The head of our vacuum lifter is a 15 mm steel plate that leans 40 degrees forward from the top of an upright lift bar. It needs stiffening from behind where it leaves the bar.

Measure from the head's front lower edge: s along the head, t square to it and backwards.
- The bar is a square tube of 50 × 50 × 4 mm, open at the top. Its sloping top face is 50 mm wide and reaches from t = 0 to 65.
- The head fills t = 0 to 15. It is 50 wide up to s = 65, 86 wide at s = 79, and grows evenly to 126 at s = 236.
- The crane hook passes through a slot that starts at s = 175 and pulls at s = 215 with 3.65 kN, upwards and at about 46 degrees to the head with the pane upright, a few more during a tilt, as the loaded lifter leans. Keep the space behind the head free above s = 145.

The piece is joined to both neighbours for good. Its upper end gets a flat cap, because the lifter works in the rain. We need 400 a year.

With the pane upright, the hook pulls on a lever of 155 mm at the foot of the head, which makes 3.65 kN × 155 mm = 566 N m. The 50 × 15 mm plate alone would see about 300 MPa, too near the yield of S355 for a lifting device.

A square tube of 50 × 50 × 4 mm behind it fills the rest of the bar's face, since 15 + 50 = 65. Plate and tube together see about 40 MPa. S355 tube welds readily to both neighbours and only needs sawing.

The lower end is cut square and stands on the bar's sloping face. The upper end is mitred by 50 degrees, so the side against the head is 125 mm long and the rear side 65 mm. That follows the load: at s = 125 the lever is down to 65 mm and the plate is about 98 mm wide, so it carries the moment alone at about 65 MPa. The mitre also stays clear of the hook's space and gives the cap a flat seat.

The model, in build123d:

```python
"""Neck. Its origin is the middle of its lower end, at s = 0 and t = 40; z runs along s, and y along t."""

import math
from build123d import *

BAR, BAR_R = 50, 6  # square tube
BAR_WALL = 4
NECK_L, NECK_MITRE = 95, 50  # box behind the head
RIGHT, LEFT, BACK, FRONT, TOP, BOTTOM = (Vector(v) for v in ((1, 0, 0), (-1, 0, 0), (0, 1, 0), (0, -1, 0), (0, 0, 1), (0, 0, -1)))


def square_tube(size, wall, radius):
    with BuildSketch() as ring:
        RectangleRounded(size, size, radius)
        RectangleRounded(size - 2 * wall, size - 2 * wall, radius - wall, mode=Mode.SUBTRACT)
    return ring.sketch


def neck_end():
    return Plane((0, 0, NECK_L), x_dir=RIGHT, z_dir=(0, math.sin(math.radians(NECK_MITRE)), math.cos(math.radians(NECK_MITRE))))


with BuildPart() as neck:
    extrude(square_tube(BAR, BAR_WALL, BAR_R), NECK_L + BAR)
    split(bisect_by=neck_end(), keep=Keep.BOTTOM)

result = neck.part
```
